A soft, pressure-sensitive edge runs across each end of a warehouse vehicle. We need the piece that holds it to the body.

The body's end is thin sheet, bowed outwards at a radius of 1,460, with M3 threads every 116 mm along the bow: one in the middle and three to each side. The edge has a groove in its back: 14.4 high at the mouth, 16 high from 3 to 4 mm in, then narrowing to 13 at its bottom, 6 deep. It should snap on by hand and come off for replacement. Its groove ends 371 mm to each side of the middle, measured on the sheet; from there the edge runs on round the corners, where it is bonded to the sheet. The bow runs on for 393 mm to each side of the middle before the corners begin.

If the edge catches on a pallet, it may pull outwards with 150 N between two screws. Indoor air; 240 a year.

The edge has to snap on along its whole groove, so a continuous barbed strip holds it better than separate clips. I use a solid aluminium profile, 6063-T6, rolled to the bow so that it lies against the sheet without straining the threads.

The section is 6 mm deep. Its neck is 14.4 mm high, and barbs 16 mm high begin 3 mm out. From there it tapers to 13 mm at the front, which leads it into the groove.

The strip is 740 mm long, measured on the sheet. It reaches 22 mm past the last screws and ends 23 mm before the corners.

Seven holes of 3.4 mm are countersunk, so the screw heads lie flush and don't press on the edge.

A pull of 150 N midway between screws gives 150 x 116 / 4 = 4.4 N m. Even counted at 13 mm high, the section sees 56 MPa, which this alloy carries easily.

CAD program (FreeCAD, mm):

```python
"""Bumper rail, drawn in its place on the vehicle's front end.

The origin is the middle of the vehicle, at half the rail's height, with x forward and z up. The middle of the bow, on the sheet's face, is at x = 895.
"""

from math import cos, degrees, sin

import FreeCAD as App
import Part
from FreeCAD import Vector

LENGTH = 1850
BUMPER_OUT = 30
APEX = LENGTH / 2 - BUMPER_OUT
END_R = 1460
RAIL_HALF, BUMPER_SCREWS_S = 370, [116 * k for k in range(-3, 4)]
BUMPER_RAIL = [(0, -7.2), (3, -7.2), (3, -8), (4, -8), (6, -6.5), (6, 6.5), (4, 8), (3, 8), (3, 7.2), (0, 7.2)]  # barbed section
BUMPER_M = 3
CLEAR = {3: 3.4, 4: 4.5, 5: 5.5, 6: 6.6, 8: 9, 10: 11, 12: 12.5}
SINK = {3: 6.9, 4: 9.2, 8: 18.2}  # for ISO 10642 heads


def on_end(s, off=0):
    """The point s along the front end's skin and off outside it, with the normal there."""
    angle = s / END_R
    normal = Vector(cos(angle), sin(angle), 0)
    return Vector(APEX - END_R, 0, 0) + normal * (END_R + off), normal


def rail_sweep(section, half):
    """A section (out of the skin, up) carried round the bow."""
    centre, up = Vector(APEX - END_R, 0, 0), Vector(0, 0, 1)
    points = [Vector(APEX + x, 0, z) for x, z in section]
    face = Part.Face(Part.makePolygon(points + points[:1]))
    face.rotate(centre, up, -degrees(half / END_R))
    return face.revolve(centre, up, 2 * degrees(half / END_R))


rail = rail_sweep(BUMPER_RAIL, RAIL_HALF)
for s in BUMPER_SCREWS_S:
    spot, out = on_end(s, BUMPER_RAIL[4][0])
    d, top = CLEAR[BUMPER_M], SINK[BUMPER_M] + 2
    depth = (top - d) / 2
    rail = rail.cut(Part.makeCylinder(d / 2, 10, spot - out * 10, out))
    rail = rail.cut(Part.makeCone(d / 2, top / 2, depth, spot + out * (1 - depth), out))

result = rail
Part.show(result)
```
